- The running surface of a drive wheel on a 132 kg robot that carries 600 kg over indoor concrete.
- It sits on an iron hub 165 mm across and 41.5 mm wide. Datum: the hub's inboard face.
- The hub's rim has two grooves, 6 wide and 1.5 deep, starting at 7 and 25 mm. It also has twelve half-round notches, 6 mm across, from 30.5 mm to the outboard face.
- A cover disc, 168 mm across and 3.5 mm thick, lies on the hub's outboard face.
- Rolling radius 90 mm; the wheel arch leaves 8 mm round it. Nothing may pass 46 mm from the datum.
- Wheel load 1.5 kN. Peak push 890 N, forward or back.
- Both wheels of a robot must roll alike, since it steers by their difference.

TPU grips concrete, wears slowly and can be moulded straight onto the primed hub, where it fills the grooves and notches. The bond has little to do: 890 N at the tread is 970 N at the rim, over about 21,500 mm², or 0.05 MPa. The keys hold if the bond should fail.

The hub and the rolling radius leave 7.5 mm of thickness. The tyre is moulded oversize and its tread is turned true to the hub's bore. That makes the two wheels of a robot equal and takes the gate and flash off in the same cut.

The tread is crowned by 0.5 mm, so that the wheel runs on its middle and scrubs less when the robot turns on the spot. Its edges have 1.5 mm chamfers. On the outboard side the tyre stands 2 mm past the hub as a lip round the cover disc, with 0.3 mm or more to spare, and shields the inner 2 mm of the disc's 3.5 mm edge. The other 1.5 mm stands out past the tyre.

The part in build123d (millimetres):

```python
"""Tyre. z runs outboard along the axle from the robot's middle; the hub's inboard face, the brief's datum, lies at z = 279."""

import math
from build123d import *

def polar(r, degrees, about=(0, 0)):
    return about[0] + r * math.cos(math.radians(degrees)), about[1] + r * math.sin(math.radians(degrees))


def circle_of(r, count, first=0, about=(0, 0)):
    return [polar(r, first + 360 * k / count, about) for k in range(count)]


WHEEL_R = 90
TYRE_X = (279, 322.5)
CROWN = 0.5
HUB_R = 82.5
HUB_X = 320.5  # outer face of the hub
HUB_GROOVES, HUB_GROOVE = (286, 304), (6, 1.5)  # the tyre is keyed into these and into the notches
HUB_NOTCHES, HUB_NOTCH = circle_of(HUB_R, 12, 15), (6, 11)
CAP_R = 84


def peg(at, r, start, end, draft=0, plane=Plane.XY):
    """A round boss or hole of radius r at its start, narrowing by the draft."""
    base, length = Plane(plane.from_local_coords((*at, start)), plane.x_dir, plane.z_dir * math.copysign(1, end - start)), abs(end - start)
    return Solid.make_cone(r, r - length * math.tan(math.radians(draft)), length, base) if draft else Solid.make_cylinder(r, length, base)


def outline(points, radius=0):
    """A polygon, with its corners rounded."""
    with BuildSketch() as sketch:
        with BuildLine():
            Polyline(*points, close=True)
        make_face()
        if radius:
            fillet(sketch.vertices(), radius)
    return sketch.sketch


def turned(points, about=(0, 0)):
    """A solid of revolution about an upright axis, from its (radius, height) corners."""
    with BuildPart() as body:
        with BuildSketch(Plane.XZ):
            add(outline(points))
        revolve(axis=Axis.Z)
    return body.part.moved(Pos(*about)) if any(about) else body.part


def tyre_keys():
    """The grooves and notches in the rim, which the tyre fills."""
    (width, deep), (d, length) = HUB_GROOVE, HUB_NOTCH
    return [*[turned([(HUB_R - deep, z), (HUB_R + 1, z), (HUB_R + 1, z + width), (HUB_R - deep, z + width)]) for z in HUB_GROOVES], *[peg(at, d / 2, HUB_X - length, HUB_X) for at in HUB_NOTCHES]]


TYRE_MIDDLE = sum(TYRE_X) / 2


def tread(stock=0):
    """The (radius, z) corners of the running face."""
    (near, far), edge = TYRE_X, WHEEL_R - CROWN + stock
    return [(edge - 1.5, near), (edge, near + 1.5), (edge + CROWN, TYRE_MIDDLE), (edge, far - 1.5), (edge - 1.5, far)]


stock = 0

near, far = TYRE_X
with BuildPart() as tyre:
    add(turned([(HUB_R, near), *tread(stock), (CAP_R + 0.5, far), (CAP_R + 0.3, HUB_X), (HUB_R, HUB_X)]))
    add(tyre_keys())

result = tyre.part
```
